The steel sockets of a lifter's sliding arms end in a sawn edge that would scrape the plated arms and catch fingers. Please design a cover for that mouth.

Measure from the socket's end face. The socket is a square tube, 45 mm outside with 4 mm corners and 41 mm inside, held to 0.3 mm. A 40 mm square arm with 5 mm corners slides through it, and the cover must not guide or grip it. When the arm is pushed fully in, the steel cheeks of its elbow come to rest 2 mm outside the end face, against your part, moved by hand. The nearest weld on the socket is more than 15 mm behind the end face. The lifter is used in halls and dry yards, and the part should be easy to see. Quantity: 480 a year.

With 480 a year, a small two-part mould pays, and PVC is tough enough to take the elbow's knocks and is coloured in the mass.

The cap is a square skirt with an inward lip. The skirt reaches 8 mm back over the tube. It measures 45.3 mm inside at its open end, so it is pushed on and glued. Its walls are 2 mm, which makes it 49.3 mm outside.

The lip is 2 mm thick and fills the space between the tube's end and the elbow's cheeks, so the cheeks land on plastic instead of a steel edge. Its opening is 41.6 mm, wider than the tube's own 41 mm, so the socket guides the arm and the cap stays unloaded. It therefore leaves 0.3 mm of the tube's sawn inner edge bare on each side, and the cap alone doesn't keep that edge from scraping the arm. A lip narrow enough to cover it would guide the arm. So the socket's designer is asked to deburr the inner edge and round it by 0.5 mm all round, before the cap is glued on. The round takes in the bare 0.3 mm and ends 0.2 mm under the lip. A 0.5 mm chamfer eases the opening's outer edge.

All walls have 0.6 degrees of draft towards the lip, so that the cap leaves core and cavity.

CAD program (CadQuery, mm):

```python
"""Socket cap. Its skirt is pushed over the socket's mouth.

The skirt's open end is z = 0, the socket's end face lies at z = 8, and z points out of the socket.
"""

import cadquery as cq

CHAMFER = 0.5
SOCKET = 45
SOCKET_CORNER = 4
MOUTH_LIP = 2
MOUTH_SKIRT = 8
ARM = 40
MOUTH_BORE, MOUTH_WALL, MOUTH_PLAY, MOUTH_DRAFT = ARM + 1.6, 2, 0.3, 0.6  # the cap's bore clears the arm
MOUTH_INSIDE = SOCKET + MOUTH_PLAY
MOUTH_OUTSIDE = MOUTH_INSIDE + 2 * MOUTH_WALL


def rounded_square(size, radius):
    return cq.Sketch().rect(size, size).vertices().fillet(radius)


outside = (
    cq.Workplane("XY")
    .placeSketch(rounded_square(MOUTH_OUTSIDE, SOCKET_CORNER + MOUTH_WALL))
    .extrude(MOUTH_SKIRT + MOUTH_LIP, taper=MOUTH_DRAFT)
)
inside = (
    cq.Workplane("XY")
    .placeSketch(rounded_square(MOUTH_INSIDE, SOCKET_CORNER))
    .extrude(MOUTH_SKIRT, taper=MOUTH_DRAFT)
)
bore = (
    cq.Workplane("XY", origin=(0, 0, MOUTH_SKIRT))
    .placeSketch(rounded_square(MOUTH_BORE, SOCKET_CORNER - 1))
    .extrude(MOUTH_LIP, taper=MOUTH_DRAFT)
)

part = outside.cut(inside).cut(bore)
bore_rim = part.faces(">Z").val().innerWires()[0].Edges()

result = part.newObject(bore_rim).chamfer(CHAMFER)
```
